- Carries one phase's low-voltage current, 2199 A, sideways from a coil to its bushing inside a transformer tank.
- Datum: the centre of the coil's upright copper bar, 80 wide, with four M12 bolts on a 40 x 40 square.
- 280 along from there hangs the bushing's flexible connector, 80 wide, with the same four bolts. Both joints are at one height; the coil's bar lies against one face, the connector against the other.
- At 158 the conductor passes through a closed wooden window, 12 x 83, and has to be slid in lengthwise.
- Fault: 37 kA for 2 s, crest about 81 kA. Another bar with the same current runs parallel, 88 below.
- Oil at up to 100 °C; density at most 3.5 A/mm² between the joints.
- 200 a year.

Two joints at one height on opposite faces need no bend, so this is a straight flat bar. The window admits 12 x 83; copper 80 x 9.53 slides through with more than 1 to spare on every side. It gives 762 mm² and 2199 / 762 = 2.9 A/mm².

The ends reach 40 past each joint's centre, which makes full 80 x 80 laps and a length of 360. Each lap has four 13.5 holes on the 40 x 40 square, a little loose for M12, so that the bolts still enter when coil and bushing are slightly out of line.

In a fault the parallel bar would push with 2e-7 x 81,000² / 0.088 = 15 kN/m if both were thin wires. Flat bars edge to edge, with only 8 between them, push nearly a quarter harder: 18 kN/m. That acts across the bar's 80 depth, where the section modulus is 9.53 x 80² / 6 = 10,200 mm³. The connector is flexible and holds nothing, and the window has 1.5 of play, so the 280 beyond the coil's lap is taken as a cantilever: 18 x 280² / 2 = 706,000 N mm, or about 70 MPa. Half-hard copper yields at 180 or more and bears this; soft copper might not.

The bar is cut from half-hard copper plate, and stays bare in the oil.

The model, in build123d:

```python
"""Link U."""

from build123d import *

CLEAR = {4: 4.5, 6: 6.6, 8: 9, 10: 11, 12: 13.5, 16: 17.5}
LV_XS = (-360, -120, 120, 360)
LIMB_PITCH = 400
LIMB_XS = (-LIMB_PITCH, 0, LIMB_PITCH)
BAR_W = 80
BAR_T = 9.53
LAP_HOLES = 40


def corners(length, width):
    return [(sx * length / 2, sy * width / 2) for sx in (-1, 1) for sy in (-1, 1)]


laps = [0, LV_XS[1] - LIMB_XS[0]]
reach = ()

ends = [*reach, min(laps) - BAR_W / 2, max(laps) + BAR_W / 2]
with BuildPart() as bar:
    with BuildSketch():
        with Locations((min(ends), 0)):
            Rectangle(max(ends) - min(ends), BAR_W, align=(Align.MIN, Align.CENTER))
        with Locations(*sorted({(lap + x, y) for lap in laps for x, y in corners(LAP_HOLES, LAP_HOLES)})):
            Circle(CLEAR[12] / 2, mode=Mode.SUBTRACT)
    extrude(amount=BAR_T)

result = bar.part
```
